Design the fixed body of a small outrunner motor that drives a quadcopter's propeller. Datum: the motor's axis, z up from the mounting face.

- Mounting pad: M3 screws at radius 8 (45 and 225 degrees) and radius 9.5 (135 and 315 degrees), ending at z = 3. The pad has 4 mm air holes at radius 9.3, at -90, 0 and 90 degrees.
- Two ball bearings, 3 x 8 x 3 mm, at z = 0 to 3 and z = 8.2 to 11.2.
- Stator: 10 mm bore, 22 mm outside, from z = 4.9 to 9.9. Its coils overhang 1.2 mm, and a ring of wire under it has an inside diameter of 12.2 mm.
- Rotor: a ring of 27.5 mm outside diameter turns above z = 3.5.
- Three 1.6 mm leads leave at 180 degrees.
- Loads: 4.8 N upward through the lower bearing, 0.056 N m on the stator, 16 W of heat in bursts.
- 4,000 a year.

Nearly everything here is round about one axis, and the bearing seats must line up, so I turn the base from 6061-T6 bar, which also draws heat from the stator. Drilling, tapping, notching and black anodising follow.

A central tube holds the bearings in 7.99 mm seats, a light press. Between them the bore narrows to 6.8 mm and leaves a shoulder for each. Upward thrust drives the lower bearing against its shoulder, not out of its seat. Outside, the tube is 9.96 mm, which gives adhesive 0.02 mm all round in the stator's bore. An 11.6 mm step sets the stator's height and stays inside the wire ring.

The flange is 3 mm thick, the full length of thread that the screws reach, and ends 0.5 mm below the rotor. It tapers from 27 mm to a 24 mm foot. Three 4 mm holes pass air, and a 6 mm notch lets the leads out.

The model, in CadQuery:

```python
"""Motor base."""

from math import cos, radians, sin
import cadquery as cq

M3 = 3
MOTOR_CROSS = (16, 19)  # standard 22xx foot, 4 x M3
MOTOR_CROSS_TURN = 45
BASE_H, BASE_FOOT_D, BASE_D, BASE_TAPER_H = 3, 24, 27, 1.5
BASE_VENT_D, BASE_VENT_R, LEAD_NOTCH_W, LEAD_NOTCH_R = 4, 9.3, 6, 10
TUBE_D, TUBE_TOP, TUBE_BORE, TUBE_STEP_D = 9.96, 11.2, 6.8, 11.6
BEARING_D = 8
BEARING_W = 3
STATOR_Z = 4.9
BEARING_SEAT_D = BEARING_D - 0.01  # a light press fit
LEAD_IN = 0.3

MOTOR_HOLES = [(MOTOR_CROSS[k % 2] / 2 * cos(radians(MOTOR_CROSS_TURN + 90 * k)), MOTOR_CROSS[k % 2] / 2 * sin(radians(MOTOR_CROSS_TURN + 90 * k))) for k in range(4)]
BASE_VENTS = [(BASE_VENT_R * cos(radians(a)), BASE_VENT_R * sin(radians(a))) for a in (-90, 0, 90)]

seat, bore, tube = BEARING_SEAT_D / 2, TUBE_BORE / 2, TUBE_D / 2
base = (
    cq.Workplane("XZ")
    .polyline([
        (seat + LEAD_IN, 0), (BASE_FOOT_D / 2, 0), (BASE_D / 2, BASE_TAPER_H), (BASE_D / 2, BASE_H), (TUBE_STEP_D / 2, BASE_H),
        (TUBE_STEP_D / 2, STATOR_Z), (tube, STATOR_Z), (tube, TUBE_TOP - LEAD_IN), (tube - LEAD_IN, TUBE_TOP), (seat + LEAD_IN, TUBE_TOP),
        (seat, TUBE_TOP - LEAD_IN), (seat, TUBE_TOP - BEARING_W), (bore, TUBE_TOP - BEARING_W), (bore, BEARING_W), (seat, BEARING_W),
        (seat, LEAD_IN)])
    .close()
    .revolve(360, (0, 0, 0), (0, 1, 0))
)

motor_holes = cq.Workplane("XY").pushPoints(MOTOR_HOLES).circle(M3 / 2).extrude(BASE_H)
vents = cq.Workplane("XY").pushPoints(BASE_VENTS).circle(BASE_VENT_D / 2).extrude(BASE_H)
lead_notch = (
    cq.Workplane("XY")
    .center(-BASE_D / 2, 0)
    .slot2D(BASE_D - 2 * LEAD_NOTCH_R + LEAD_NOTCH_W, LEAD_NOTCH_W)
    .extrude(BASE_H)
)

result = base.cut(motor_holes).cut(vents).cut(lead_notch)
```
